- Leads the encoder cable out of a servo motor's plastic cover and keeps spray out, IP55. z = 0 is the cover's seat; the cable's axis is the datum.
- Cable: 7 mm, leaving along z. Its pull is taken inside the cover.
- Cover: a flat seat 26.4 mm wide, reaching 8.7 mm to each side of the axis lengthwise, with a 7.4 mm hole. Two tongues stand on it, 3.2 × 11.6 mm and about 0.4 mm high, from 7.1 to 10.3 mm either side of the axis.
- Rubber grommet round the cable: 12 mm outside and 5 mm long when free; the outlet must squeeze it and keep it in.
- Height allowed: 20 mm.
- 20,000 a year.

The outlet is a small hood over the grommet, moulded in the same sort of plastic that a cover needs, PBT with 30% glass, so the two can be bonded with epoxy. That bond also seals the joint, so there is no screw or second gasket.

An 11.5 mm bore, 7.8 mm deep, presses the 12 mm grommet onto the cable. The roof above it is 1.6 mm thick with a 7.4 mm hole, so the cable passes and the rubber stays. The whole piece is 9.4 mm high.

The body is 24 × 15 mm. Left solid beside the bore it would sink as it cools, so a pocket on each side cores most of it out to walls of about 1.25 to 1.6 mm. The pockets are open at the foot, where they drop over the cover's tongues with 0.1 mm of play. The foot spreads 1.1 mm all round to give the glue more face. Two pads stand on the rear side, and make the wall behind the pockets 2.6 mm thick. The four corners between bore and pockets also stay solid, about 3.7 mm thick at the front and 4.4 mm at the pads. Sinks can still form at these places, so the first mouldings must be checked for them, above all in the bore, where the grommet seals. Everything draws straight off a parting line at the foot.

CAD program (CadQuery, mm):

```python
"""Encoder outlet. z points away from the cover."""

import cadquery as cq

HALF = 29.9
MOULD_DRAFT = 0.6
OUTLET_W = 24
OUTLET_L = 15
OUTLET_TOP = 38.6
OUTLET_FLARE = 1.1
OUTLET_WALL = 1.6
OUTLET_GROOVE_W = 6  # between the two pads on its rear face
OUTLET_SEAT_Y = HALF - 0.7
CABLE_HOLE = 7.4
GROMMET_D = 11.5


def row(count, pitch):
    return [(k - (count - 1) / 2) * pitch for k in range(count)]


def rounded_rect(width, length, radius, centres=((0, 0),)):
    return cq.Sketch().push(list(centres)).rect(width, length).reset().vertices().fillet(radius).reset()


def outlet_pockets(grow=0):
    return rounded_rect(
        OUTLET_W - 2 * (OUTLET_WALL - grow), OUTLET_L - 2 * (OUTLET_WALL - grow), 0.8
    ).rect(GROMMET_D + 2.5 - 2 * grow, OUTLET_L, mode="s")


OUTLET_H = OUTLET_TOP - OUTLET_SEAT_Y

flange = (
    cq.Workplane("XY")
    .placeSketch(rounded_rect(OUTLET_W + 2 * OUTLET_FLARE, OUTLET_L + 2 * OUTLET_FLARE, 1.5 + OUTLET_FLARE))
    .extrude(0.5)
)
body = (
    cq.Workplane("XY", origin=(0, 0, 0.5))
    .placeSketch(rounded_rect(OUTLET_W, OUTLET_L, 1.5))
    .extrude(OUTLET_H - 0.5, taper=2)
)
# the foot of the body, inside the rim of the flange
foot = cq.selectors.BoxSelector(
    (-OUTLET_W / 2 - 0.1, -OUTLET_L / 2 - 0.1, 0.4),
    (OUTLET_W / 2 + 0.1, OUTLET_L / 2 + 0.1, 0.6),
    boundingbox=True,
)
p = flange.union(body)
p = p.edges(foot).fillet(OUTLET_FLARE - 0.1)
p = p.faces(">Z").edges().fillet(1)

# two pads, flush with the end of the cover
pad_l = OUTLET_FLARE + 2.5
pad_y = -OUTLET_L / 2 - OUTLET_FLARE + 0.1 + pad_l / 2
pads = (
    cq.Workplane("XY", origin=(0, 0, 0.5))
    .placeSketch(
        rounded_rect(
            (OUTLET_W - OUTLET_GROOVE_W) / 2 - 0.2,
            pad_l,
            0.8,
            [(x, pad_y) for x in row(2, (OUTLET_W + OUTLET_GROOVE_W) / 2)],
        )
    )
    .extrude(OUTLET_H - 0.5, taper=2)
)
p = p.union(pads)

bore = cq.Workplane("XY").circle(GROMMET_D / 2).extrude(OUTLET_H - OUTLET_WALL, taper=MOULD_DRAFT)
# a pocket on each side of the bore
pockets = cq.Workplane("XY").placeSketch(outlet_pockets()).extrude(OUTLET_H - OUTLET_WALL, taper=2)
cable_hole = cq.Workplane("XY").circle(CABLE_HOLE / 2).extrude(OUTLET_H)

result = p.cut(bore).cut(pockets).cut(cable_hole)
```
